- Closes one open side of a grinder's coolant tank; each tank has two such sides.
- The tank's body is a channel of 3 mm mild steel: a floor with a wall at front and back. Inside it measures 727 mm between the walls and 521 mm from floor to rim, with a 4 mm radius in both lower corners.
- A baffle meets this part at right angles, 235 mm from the inner face of the rear wall, and rises 337 mm above the floor.
- A deck and a loose lid lie on the rim. The lid's lips hang 18 mm down, 3 mm outside the channel's edges, and must slide past.
- Coolant stands 416 mm deep and must not leak.
- Wet grit inside, weekly cleaning.
- Quantity: 120 a year.

The plate fits inside the channel, with its face flush with the channel's edges. Laid over those edges instead, 3 mm of sheet would use up the whole gap under the lid's lips.

- **Outline:** 727 x 521 mm, with 4 mm radii at the lower corners to follow the bends. The joint is then close along all three sides and can be welded tight.
- **Top edge:** straight and level with the rim, so deck and lid lie flat.
- **Thickness:** 3 mm, the same as the channel, so both edges melt alike in the weld. The longer span, from the baffle to the front wall, is 489 mm. At the floor's pressure of 0.0041 N/mm² it sees 0.0041 x 489²/12/1.5 = 54 N/mm².
- **Making:** laser-cut from mild steel with no bends, then painted after welding to keep rust out.

The part in FreeCAD (millimetres):

```python
"""Tank end.

x runs forward from the outer face of the tank's rear wall, and z up from the underside of its floor;
the plate therefore begins 3 mm in and 3 mm up, at the channel's inner faces.
"""

import FreeCAD as App
import Part
from FreeCAD import Vector

FLOOR = 3
TANK_Y = (-703, 30)
TANK_TOP = 533
TANK_T = 3
TANK_DECK_T = 6
TANK_RIM = TANK_TOP - TANK_DECK_T

width = TANK_Y[1] - TANK_Y[0]
height = TANK_RIM - FLOOR
t = TANK_T

piece = Part.makeBox(width - 2 * t, t, height - t, Vector(t, 0, t))
bottom_corners = [
    e for e in piece.Edges
    if abs(e.CenterOfMass.z - t) < 1e-6 and abs(e.Length - t) < 1e-6
]
piece = piece.makeFillet(4, bottom_corners)

result = piece
Part.show(result)
```
